Between a servo motor and its cycloidal reducer lies an open bore, and reducer grease must not get through it to the motor. We need a closure that carries a lip seal.

Datum: the shaft axis and a step in the housing. From the reducer's side the bore is Ø114 H7 down to the step. Beyond the step it narrows to Ø110, which centres the motor within 0.03 mm and must not change size when your part goes in. The reducer's back is at least 25 mm from the step. An input gear of Ø35 runs through the middle at up to 3,000 rpm, and the seal on it is 35 × 55 × 8.

One housing is ductile iron, the other cast aluminium. Grease pressure pushes toward the motor. Quantity: 600 a year.

The difficulty is to hold tight in the bore without swelling the motor's pilot next to it. A solid disc with an interference fit would spread the housing. So the part is a cup, and only its thin rim presses.

The rim's wall is 2.5 mm. Its land is Ø114.07 over the first 6 mm, and the rest of the body is Ø113.6 and stands clear. In a bore of exactly 114 the rim's hoop stress is 0.07 / 114 × 69,000 = 42 MPa, and it presses on the housing with only 2 × 42 × 2.5 / 112 = 1.9 MPa. Steel would press three times as hard, so I choose 6061-T6.

The rim's end rests on the step, and grease pressure pushes it there. Behind the 10 mm rim is a 10 mm plate with a Ø55 seat for the seal, 8 deep, and a Ø42 passage for the gear. The whole is 20 mm long, at least 5 mm short of the reducer. It is turned from a sawn disc, with land and seal seat cut in one chucking so that the seal runs true.

CAD program (FreeCAD, mm):

```python
"""Seal plate. It closes the bore between motor and reducer. Only its thin rim presses, so that the motor's pilot keeps its size; z = 0 on the step that the grease's pressure holds it against."""

import math
import FreeCAD as App
import Part
from FreeCAD import Vector

LEAD_IN = 0.5  # chamfer at the mouth of a seat
INPUT_SEAL_D, INPUT_SEAL_W, INPUT_PASSAGE_D = 55, 8, 42  # its lip seal
SEAL_PLATE_D, SEAL_PLATE_T, SEAL_PLATE_PRESS, SEAL_RIM, SEAL_RIM_WALL, SEAL_RIM_LAND = 114, 10, 0.07, 10, 2.5, 6  # the plate that carries that seal


def spin(profile):
    """Revolves a profile of (r, z) about the z axis."""
    points = [Vector(r, 0, z) for r, z in profile]
    face = Part.Face(Part.makePolygon(points + points[:1]))
    return face.revolve(Vector(0, 0, 0), Vector(0, 0, 1), 360)


def chamfered(profile, size=LEAD_IN):
    """A profile whose corners marked (r, z, "c") are chamfered."""
    out = []
    for before, here, after in zip(profile[-1:] + profile[:-1], profile, profile[1:] + profile[:1]):
        if here[2:] == ("c",):
            out += [tuple(here[k] + (other[k] - here[k]) * size / math.dist(here[:2], other[:2]) for k in (0, 1)) for other in (before, after)]
        else:
            out.append(here)
    return out


SEAL_LAND_R, SEAL_BODY_R, SEAL_RIM_R, SEAL_PLATE_END = (SEAL_PLATE_D + SEAL_PLATE_PRESS) / 2, SEAL_PLATE_D / 2 - 0.2, SEAL_PLATE_D / 2 - SEAL_RIM_WALL, SEAL_RIM + SEAL_PLATE_T
SEAL_PLATE_PROFILE = chamfered([(SEAL_RIM_R, 0), (SEAL_LAND_R, 0, "c"), (SEAL_LAND_R, SEAL_RIM_LAND), (SEAL_BODY_R, SEAL_RIM_LAND + 1), (SEAL_BODY_R, SEAL_PLATE_END, "c"), (INPUT_PASSAGE_D / 2, SEAL_PLATE_END),
                                (INPUT_PASSAGE_D / 2, SEAL_RIM + INPUT_SEAL_W), (INPUT_SEAL_D / 2, SEAL_RIM + INPUT_SEAL_W), (INPUT_SEAL_D / 2, SEAL_RIM, "c"), (SEAL_RIM_R, SEAL_RIM)])

plate = spin(SEAL_PLATE_PROFILE)

result = plate
Part.show(result)
```
